A micro servo needs 5,000 gear covers a year that also fix it to its mount by two M1.4 screws 29 mm apart, with 24 N along each. Heights count from the joint with the shell below (23.0 × 11.6 mm), x from its centre. On the output axis at x −5.7 turn 9.63 mm wheels, the upper one from 4.0 to 6.0 mm; a 5.03 mm knurled bush sits from 7.2 to 8.4 mm, and a 1 mm stop pin at 3.05 mm radius reaches 7.1 mm and must be stopped 90° either side of pointing away from the gear pin, against 72 N. That gear pin, 0.98 mm at x +0.15, ends at 7.9 mm and carries wheels up to 9.66 mm across, below 3.7 mm, and a pinion ending at 6.15 mm; four 1.2 mm tapping screws come up 3.8 mm at ±10.05, ±4.35.

The cover has to place the bush, the pin and the stops in relation to each other, so one mould core forms all three. PA6-GF30 takes the tapping screws directly, in 0.95 mm pilots 4.4 mm deep.

Walls are 0.8 mm. The round tower has a 5.7 mm radius and a 0.75 mm wall, which leaves about 0.12 mm round the upper wheel. The bush seat is 5.0 mm, for 0.03 mm of press. The pin enters a 0.97 mm blind hole, and a low boss outside keeps 0.75 mm over its end.

A half ring under the bush boss ends in two cupped stops. They overlap the pin by 0.9 mm, so 72 N gives at least 80 MPa: acceptable at stall, but a forced horn can dent them. The ears are 10 mm wide and 1.6 mm thick. With 24 N at 3 mm from the case they see 72 / 4.27 = 17 MPa. Their 1.7 mm holes leave 0.3 mm for alignment.

CAD program (build123d, mm):

```python
"""Top cover. Here z counts from the servo's base: the joint with the shell below is at 14.2, the case's lower seam at 3.7."""

import math
from build123d import *

CASE_L, CASE_W, CORNER_R = 23.2, 11.8, 0.6  # at the lower seam, where it is widest
WALL = 0.8
DRAFT = 0.5
Z_SEAM, Z_DECK, Z_SHOULDER, Z_TOWER = 3.7, 14.2, 19.6, 22.6
CASE_BLEND = 0.3
EAR_SPAN, EAR_W, EAR_T, EAR_PITCH, EAR_HOLE = 32.8, 10, 1.6, 29, 1.7
TOWER_R, LOBE_R, LOBE_X = 5.7, 3.3, 0.7
TOWER_WALL = 0.75
BOSS_D, BOSS_H = 3.4, 0.25
SCREW_X = 10.05
SCREW_Y = 4.35
POST_R = 1.15
SCREW_HOLE = 1.3
PILOT_D = 0.95
PILOT_DEPTH = 4.4
MODULE = 0.3
FAST_LASH = 0.04
FIRST_PINION = THIRD_PINION = dict(teeth=8, shift=0.45, outside=3.24, backlash=0, seat=2.5, pilot=2)
SECOND_WHEEL = dict(teeth=31, shift=-0.45, outside=9.63, backlash=FAST_LASH)
CENTRES = MODULE * (FIRST_PINION["teeth"] + SECOND_WHEEL["teeth"]) / 2
X_OUT = -5.7
X_PIN = X_OUT + CENTRES
THIN_WHEEL, THICK_WHEEL, OUTPUT_T = 0.8, 1.15, 2
WHEEL_GAP = 0.35
RUN_PLAY = 0.02
CASE_GAP = 0.2
PIN_PRESS = 0.01
SMALL_LEAD_IN = 0.15
Z_FIRST = Z_DECK + CASE_GAP
Z_SECOND = Z_FIRST + THIN_WHEEL + WHEEL_GAP
Z_THIRD = Z_SECOND + THIN_WHEEL + WHEEL_GAP
Z_OUTPUT = Z_THIRD + THICK_WHEEL + WHEEL_GAP
Z_STOPS = Z_OUTPUT + OUTPUT_T + CASE_GAP
PIN_BORE = 1
PIN_D, PIN_L, Z_PIN = PIN_BORE - RUN_PLAY, 10, 12.1
BUSH_D = 5
BUSH_L = 1.2
Z_BUSH = Z_TOWER - BUSH_L
STOP_R = 3.05
STOP_D = 1.05
BASE = (Align.CENTER, Align.CENTER, Align.MIN)
SCREW_SPOTS = [(sx * SCREW_X, sy * SCREW_Y) for sx in (1, -1) for sy in (1, -1)]


def tan(degrees):
    return math.tan(math.radians(degrees))


def level(z):
    return Plane.XY.offset(z)


def rounded(corners, plane=Plane.XY):
    """A polygon whose corners are (x, y) or (x, y, radius)."""
    area = sum(a[0] * b[1] - b[0] * a[1] for a, b in zip(corners, [*corners[1:], corners[0]]))
    with BuildSketch(plane) as outline:
        Polygon(*[c[:2] for c in corners[::1 if area > 0 else -1]], align=None)
        for x, y, radius in (c for c in corners if len(c) == 3):
            fillet(outline.vertices().sort_by_distance((x, y, 0))[0], radius)
    return outline.sketch


def mirrored(half):
    """The right half of an outline, followed by its left half."""
    return [*half, *[(-x, *rest) for x, *rest in reversed(half)]]


def case_size(z, inset=0):
    less = 2 * (abs(z - Z_SEAM) * tan(DRAFT) + inset)
    return CASE_L - less, CASE_W - less


def case_outline(z, inset=0):
    with BuildSketch(level(z)) as outline:
        RectangleRounded(*case_size(z, inset), CORNER_R)
    return outline.sketch


def room_outline(z):
    """The inside of the top cover, with a screw post in each corner."""
    x, y = (v / 2 for v in case_size(z, WALL))
    post_x, post_y = SCREW_X - POST_R, SCREW_Y - POST_R
    half = [(post_x, -y), (post_x, -post_y, POST_R), (x, -post_y), (x, post_y), (post_x, post_y, POST_R), (post_x, y)]
    return rounded(mirrored(half), level(z))


def tower_outline(z, inset=0):
    with BuildSketch(level(z)) as outline:
        with Locations((X_OUT, 0)):
            Circle(TOWER_R - inset)
        with Locations(((X_OUT + LOBE_X) / 2, 0)):
            SlotCenterToCenter(LOBE_X - X_OUT, 2 * (LOBE_R - inset))
        fillet(outline.vertices().filter_by(lambda v: abs(v.Y) > 1 and v.X < LOBE_X - 0.1), CASE_BLEND + inset)
    return outline.sketch


def tower(z0, z1, inset=0):
    with BuildPart() as prism:
        extrude(tower_outline(z0, inset), z1 - z0)
        draft(prism.faces().filter_by(Plane.XY, reverse=True), level(z0), DRAFT)
    return prism.part


z_ceiling, z_root = Z_TOWER - WALL, Z_SHOULDER - WALL
with BuildPart() as cover:
    extrude(case_outline(Z_DECK), Z_SHOULDER - Z_DECK, taper=DRAFT)
    fillet(cover.edges().group_by(Axis.Z)[-1], CASE_BLEND)
    with BuildSketch(level(Z_DECK)):
        RectangleRounded(EAR_SPAN, EAR_W, CORNER_R)
    extrude(amount=EAR_T, taper=2 * DRAFT)
    ear_tops = cover.edges().filter_by_position(Axis.Z, Z_DECK + EAR_T - 0.01, Z_DECK + EAR_T + 0.01)
    fillet(ear_tops.filter_by(Axis.Y).filter_by_position(Axis.X, -CASE_L / 2, CASE_L / 2), 2 * CASE_BLEND)
    add(tower(z_root, Z_TOWER))
    fillet(cover.edges().group_by(Axis.Z)[-1], CASE_BLEND)
    with Locations((X_PIN, 0, Z_TOWER)):
        Cone(BOSS_D / 2, BOSS_D / 2 - BOSS_H, BOSS_H, align=BASE)
    with Locations((-EAR_PITCH / 2, 0, Z_DECK), (EAR_PITCH / 2, 0, Z_DECK)):
        Cylinder(EAR_HOLE / 2, EAR_T, align=BASE, mode=Mode.SUBTRACT)

    # gear room
    extrude(room_outline(Z_DECK), z_root - Z_DECK, dir=(0, 0, 1), taper=DRAFT, mode=Mode.SUBTRACT)
    add(tower(z_root, z_ceiling, TOWER_WALL), mode=Mode.SUBTRACT)

    # bush boss; its lower half ring ends in the two stops
    boss_r = STOP_R + STOP_D / 2 + 0.25
    with Locations((X_OUT, 0, Z_BUSH)):
        Cylinder(boss_r, z_ceiling - Z_BUSH, align=BASE)
    with BuildSketch(level(Z_STOPS)):
        with Locations((X_OUT, 0)):
            Circle(boss_r)
        split(bisect_by=Plane.YZ.offset(X_OUT + STOP_D / 5))
        with Locations((X_OUT, 0)):  # the stops cup the pin
            SlotCenterToCenter(2 * STOP_R, STOP_D, rotation=90, mode=Mode.SUBTRACT)
        with Locations((X_PIN - CENTRES / 4, 0)):
            Rectangle(CENTRES / 2, 1.5 * WALL)
        with Locations((X_PIN, 0)):
            Circle(PIN_D / 2 + WALL)
    extrude(amount=z_ceiling - Z_STOPS)
    with BuildSketch(Plane.XZ), Locations((X_OUT, 0)):
        seat, way = BUSH_D / 2, BUSH_D / 2 + 0.08
        Polygon((0, Z_STOPS), (way, Z_STOPS), (way, Z_BUSH - 0.2), (seat, Z_BUSH), (seat, Z_TOWER - SMALL_LEAD_IN), (way, Z_TOWER), (0, Z_TOWER), align=None)
    revolve(axis=Axis((X_OUT, 0, 0), (0, 0, 1)), mode=Mode.SUBTRACT)
    with Locations(Location((X_PIN, 0, Z_STOPS), (180, 0, 0))):
        CounterSinkHole((PIN_D - PIN_PRESS) / 2, PIN_D / 2 + SMALL_LEAD_IN, Z_PIN + PIN_L - Z_STOPS, 90)
    with Locations(*[Location((x, y, Z_DECK), (180, 0, 0)) for x, y in SCREW_SPOTS]):
        CounterSinkHole(PILOT_D / 2, SCREW_HOLE / 2, PILOT_DEPTH, 60)

result = cover.part
```
